A small one: the corner piece for the portal over a conveyor's infeed. It closes the open corner between post and deck, seen from the side, and carries no load. There are eight to a packing line, 320 a year.

Datum: the top end of the post, at its inner face; inward is negative. The post is 15 mm thick. Its edge has two M5 threads, 14 deep, on the middle of that thickness, 35 and 90 mm below the top. The deck lies on the post and is 15 mm thick. Its edge stands 3 mm back from the post's edge, and the hood above it 1 mm back.

Inside the portal a plate slides across the line. It comes within 25 mm of the post, 33 mm behind the plane of the post's edge. People wipe the portal down by hand.

Since it bears nothing, this can be a flat plate screwed to the post's edge. I laser-cut it from 5 mm aluminium and paint it.

The lower part is as wide as the post, 15 mm, and covers its edge from 105 mm below the top. From 75 mm below, it slopes inward to 30 mm and so fills the corner. It ends level with the deck's top, 15 mm above the post. The slope's two corners are rounded to 10 mm for the hand that wipes there. That alone is not enough: the plate stands 5 mm proud of the post, where the same hand meets the other four corners, and the laser leaves the edges sharp. So those four are rounded to 3 mm, and the outer edges are broken by 0.3 mm on both faces ahead of the paint.

It lies wholly outside the plane of the post's edge. It therefore passes the deck and the hood without touching them, and keeps the full 33 mm from the sliding plate.

Two plain 5.5 mm holes take the M5 screws. The plate has no front or back, so one piece fits all four corners of a portal.

The part in build123d (millimetres):

```python
"""Portal knee. On a post's edge, flaring inward under the hood: x outward from the post's inner face, y up from the floor; the post's top end is at y = 1270."""

from build123d import *

CLEARANCE = {3: 3.4, 4: 4.5, 5: 5.5, 6: 6.6, 8: 9, 10: 11, 12: 13.5, 16: 17.5, 20: 22}
HEAD = {3: 5.5, 4: 7, 5: 8.5, 6: 10, 8: 13, 10: 16, 12: 18, 16: 24, 20: 30}  # ISO 4762
EDGE_BREAK = 0.3  # on both faces, for the hand that wipes there
DECK_Z = 1270
DECK = (124, 796, 15)
UNDER = (Align.CENTER, Align.CENTER, Align.MAX)


def drilled(spots, d, depth):
    with Locations(*spots):
        Cylinder(d / 2, depth, align=UNDER, mode=Mode.SUBTRACT)


def cleared(spots, d, depth, sunk=0):
    """Clearance holes for screws of size d; sunk is the depth of their counterbores."""
    drilled(spots, CLEARANCE[d], depth)
    if sunk:
        drilled(spots, HEAD[d] + (2 if d > 6 else 1), sunk)


def outline(corners, plane=Plane.XY):
    """A face through corners (x, y) or (x, y, radius)."""
    with BuildSketch() as sketch:
        Polygon(*[c[:2] for c in corners], align=None)
        for x, y, radius in (c for c in corners if len(c) > 2):
            fillet(sketch.vertices().sort_by_distance((x, y, 0))[0], radius)
    face = sketch.faces()[0]
    return plane * (face if face.normal_at().Z > 0 else -face)


PORTAL_POST, KNEE, KNEE_SCREWS = (130, 15), 5, (1180, 1235)

out, top = PORTAL_POST[1], DECK_Z + DECK[2]
with BuildPart() as part:
    extrude(outline([(0, 1165, 3), (out, 1165, 3), (out, top, 3), (-30, top, 3), (-30, 1250, 10), (0, 1195, 10)]), KNEE / 2, both=True)
    chamfer([e for e in part.edges() if abs(e.center().Z) > 1], EDGE_BREAK)  # the outer edges alone: the holes come after
    cleared([Pos(out / 2, z, KNEE / 2) for z in KNEE_SCREWS], 5, KNEE)

result = part.part
```
